Rotor vibration should not reach the camera of a multicopter unchecked. The camera hangs on two round rails, and this piece sits between a rail and each of its metal brackets.

- Bracket: a 16 mm hole through a flat wall 5 mm thick, with a flat rim out to 21 mm on both faces.
- Rail: 12 mm outside, through the middle of the hole.
- It is pushed into the bracket by hand and must stay there while the rail is slid through it.
- A clip on the rail butts against its face on one side and so holds the rail endways.
- It carries 17 N across the rail in a hard landing.
- No hard contact between rail and bracket.
- Outdoors, sun; 2,000 a year.

EPDM isolates, survives sun and bends enough to be pushed into place. A split mould round a pin gives the groove without a second step.

The groove is 16 mm across and 5 mm wide, the bracket's own sizes. A lip on each side rises to 18.5 mm, 1.25 mm beyond the hole's edge. That is low enough to squeeze through, and high enough to stay when the rail is pushed in. Both lips have a 0.7 mm bevel to help them enter.

Each lip is 1.5 mm thick, and it is this rubber that the clip presses on, so the endways path is soft too.

The bore is 11.6 mm, 0.4 mm under the rail, so the ring grips without glue. That leaves 2 mm of rubber all round between the metal and the rail. How much vibration it takes out has to be measured.

The model, in CadQuery:

```python
"""Rail ring."""

import cadquery as cq

GRIP = 0.4
RAIL_D = 12
HANGER_T = 5
HANGER_BORE = 16
RAIL_RING_D, RAIL_RING_LIP = 18.5, 1.5


def twofold(half):
    """An outline from its half over the x axis."""
    return [*half, *((x, -y) for x, y in reversed(half) if y)]


bore, seat, lip = (RAIL_D - GRIP) / 2, HANGER_T / 2, HANGER_T / 2 + RAIL_RING_LIP
half = [(bore, lip), (RAIL_RING_D / 2 - 0.7, lip), (RAIL_RING_D / 2, lip - 0.7), (RAIL_RING_D / 2, seat), (HANGER_BORE / 2, seat)]
ring = cq.Workplane("XZ").polyline(twofold(half)).close().revolve(360, (0, 0, 0), (0, 1, 0))

result = ring
```
